- Two of these stop a sliding table at the end of its stroke if the control fails to; 3,000 a year.
- Together they absorb 0.6 J from 50 mm/s with the motor still pushing at 200 N. The guide allows 450 N on each.
- Each sits in a pocket 10.4 wide, 6.7 high and 2 deep, open along the bottom edge. It is glued to the pocket's floor, flush with that edge.
- The pocket's floor is 5 from the fixed lug when the pad should first touch. Metal meets metal 3 later, which must not happen.
- The lug's face is flat and 9.75 wide, and covers the lowest 6 of the pocket's height.
- Oil mist and room temperature.

Oil mist points to NBR, and a flat block can be cut from 5 mm sheet on a steel-rule die that costs little. The sheet's thickness then sets where the stop begins.

The pad is 9 x 6 mm with 1.5 mm corners. That leaves 0.7 mm of the pocket free at the sides and top, for the rubber to spread into as it is squeezed. Without that room it would go solid early. The room doesn't last for the whole squeeze: rubber keeps its volume, so the pad meets the pocket's sides after about 1.3 mm. From there it can spread only downward, out of the pocket's mouth and into the last 0.2 mm at the top, and it gets stiffer.

I choose 80 Shore A. My estimate is 1.9 mm of squeeze and a peak of 325 N on each pad. The energy agrees: 0.3 J over 1.9 mm is 158 N on average, about half the peak. That leaves 1.1 mm before metal touches, and stays under the guide's 450 N. But the estimate is for a pad that spreads freely, and the pocket's sides will raise the peak. Both figures need a test with the real sheet, glued into the real pocket, and the peak must stay under 450 N there.

The model, in build123d:

```python
"""Buffer."""

from build123d import *

def four(x, y, about=(0, 0)):
    """The corners of an x by y pattern."""
    return [(about[0] + i * x / 2, about[1] + j * y / 2) for i, j in ((1, 1), (-1, 1), (-1, -1), (1, -1))]


def oblong(x, y, r, about=(0, 0)):
    """A rectangle as corners (x, y, radius), anticlockwise."""
    return [(*p, r) for p in four(x, y, about)]


BUFFER_W = 9
BUFFER_H = 6
BUFFER_T = 5
BUFFER_OUTLINE = oblong(BUFFER_W, BUFFER_H, 1.5)


def outline(corners, plane=Plane.XY):
    """A sketch through corners (x, y) or (x, y, radius)."""
    with BuildSketch(plane) as sketch:
        Polygon(*[c[:2] for c in corners], align=None)
        for x, y, r in (c for c in corners if len(c) > 2 and c[2]):
            fillet(sketch.vertices().sort_by_distance((x, y, 0))[0], r)
    return sketch.sketch


with BuildPart() as pad:
    extrude(outline(BUFFER_OUTLINE), BUFFER_T)

result = pad.part
```
